Cooling water enters a turning shaft through a rotary union on its top end. The union's body must not turn with the shaft, and whatever holds it must not load the union's small bearing.

From the shaft's axis and the underside of the motor plate:
- The plate is 12 thick and has a plain 3.05 hole, 51 in front of the axis.
- The union's body has an M3 thread pointing at the axis, 56 up. It starts 20 in front of the axis and is 8 deep.
- A disc, 96 across, turns with the shaft between 13 and 31 up.

The shaft runs at 30 rpm and may wobble slightly. Allow 0.1 N m of drag from the union's seals. The union is screwed on from above, so its body comes straight down. The place is room air with an occasional drop of water. 30 a year.

A bent wire is enough. One end is screwed into the union, and the other only stands in the plate's hole. It stops the body turning, but the foot can slide up and down, so the plate doesn't hold the union up or down when the shaft wobbles. Sideways the thin wire gives way: 0.1 mm of wobble loads the union's bearing with less than 1 N. The foot also drops into its hole as the union comes down.

The drag puts just 0.1 N m / 0.051 m = 2 N on the foot, so the union's M3 thread decides the wire: 3 mm, in 304 against water drops. The union's bearing takes the same 2 N sideways, as with any single stay; that is less than the union weighs.

The wire rises 56 from the plate's underside, which gives the foot the plate's full 12 mm of guidance. It stands 51 out and so passes the turning disc with 1.5 to spare. Then it bends at a 6 mm radius and runs 37 toward the axis. The last 8 are threaded, and 6 of them sit in the union.

CAD program (OpenSCAD, mm):

```openscad
// Union stay. Screwed into the union; its foot only stands in the motor plate, free to slide, so that it hardly loads the union's bearing.
// The origin is the foot's end, level with the plate's underside and 51 in front of the shaft's axis; y points to the axis.
// PLATE_Z and STAY_Z are heights over the room's floor.

$fn = 96;
eps = 0.01;

PLATE_Z = 1270;
STAY_Y = -51;
STAY_Z = 1326;
STAY_D = 3;
STAY_BEND = 6;

rise = STAY_Z - PLATE_Z;
reach = -STAY_Y - 14;

// Up along z, then out along y; radius is that of the bend's centre line.
module bent_rod(rise, reach, radius, d) {
    cylinder(d = d, h = rise - radius + eps);

    translate([0, radius, rise - radius])
        rotate([90, 0, -90])
            rotate_extrude(angle = 90)
                translate([radius, 0])
                    circle(d = d);

    translate([0, radius - eps, rise])
        rotate([-90, 0, 0])
            cylinder(d = d, h = reach - radius + eps);
}

bent_rod(rise, reach, STAY_BEND, STAY_D);
```
